The pivot of a dental caliper needs a base that carries both of its arms and sets their end play. Each arm is 1.42 ±0.01 mm thick where it runs on the base, and they share one plane, with lapped eyes that have 4 mm holes and are 5.6 mm across; they should turn with about 0.04 mm of end play and must never bind. A flat cover is clamped against the base's far end by an M2.5 × 0.45 screw that reaches 2.75 mm in from that end, and must not press on the arms. The pivot may see 70 N sideways, the back is touched by the hand, nothing may extend past 8 mm from the axis, and the joint is steamed at 134 °C; 20,000 are needed yearly.

If the cover seats on a shoulder of fixed length, the screw can be fully tightened and the arms stay free. So I turn disc and post in one piece from 304 stainless bar. The post is 1.46 ±0.015 mm long, 0.04 more than the arms, and its end and the disc's inner face are cut in one chucking.

The post's 3.97 mm diameter leaves 0.03 mm of play in the eyes. Around the M2.5 hole it still has about 7.5 mm² of steel, so 70 N shears it at only 9 MPa.

A tool leaves a small radius at the post's foot, which would lift the lower arm. A shallow relief, 0.07 mm deep and 7 mm across, sinks it. A 0.15 mm chamfer leads the eyes on.

The disc is 14 mm across, to guide the arms broadly, and 2 mm thick, so the screw ends 0.7 mm inside its back. The thread runs right through, which gives the tap a clear exit. The back's rim is chamfered for the hand.

The part in FreeCAD (millimetres):

```python
"""Rear disc, drawn upside down: z = 0 is the disc's inner face, the post points to -z and the back is at z = 2."""

import FreeCAD as App
import Part
from FreeCAD import Vector

ARM_T = 1.42  # both arms, where they run on the disc; ground on both faces when hard
PIVOT_D, RUNNING_PLAY = 4, 0.03  # both eyes turn on the rear disc's post
END_PLAY = 0.04  # the post is so much longer than the ground arms are thick
DISC_D, DISC_FACE_D, DISC_T, DISC_RIM = 14, 11.4, 2, 1
POST_CHAMFER = 0.15  # leads the eyes on
RELIEF_D, RELIEF_DEPTH = 7, 0.07  # sinks the radius at the post's foot, so that the arm next to the disc lies flat
THREAD_D = 2.5
POST_D, POST_L = PIVOT_D - RUNNING_PLAY, ARM_T + END_PLAY


def turned(profile):
    points = [Vector(r, 0, z) for r, z in profile]
    face = Part.Face(Part.makePolygon(points + points[:1]))
    return face.revolve(Vector(0, 0, 0), Vector(0, 0, 1), 360)


def disc():
    return turned([(0, 0), (DISC_D / 2, 0), (DISC_D / 2, DISC_RIM), (DISC_FACE_D / 2, DISC_T), (0, DISC_T)])


relief = turned([(POST_D / 2, 0), (RELIEF_D / 2, 0), (POST_D / 2, RELIEF_DEPTH)])
post = Part.makeCylinder(POST_D / 2, POST_L, Vector(0, 0, -POST_L))
post_end = min(post.Edges, key=lambda e: e.CenterOfMass.z)
post = post.makeChamfer(POST_CHAMFER, [post_end])
thread = Part.makeCylinder(THREAD_D / 2, POST_L + DISC_T + 2, Vector(0, 0, -POST_L - 1))

rear = disc().cut(relief).fuse(post).cut(thread)

result = rear
Part.show(result)
```
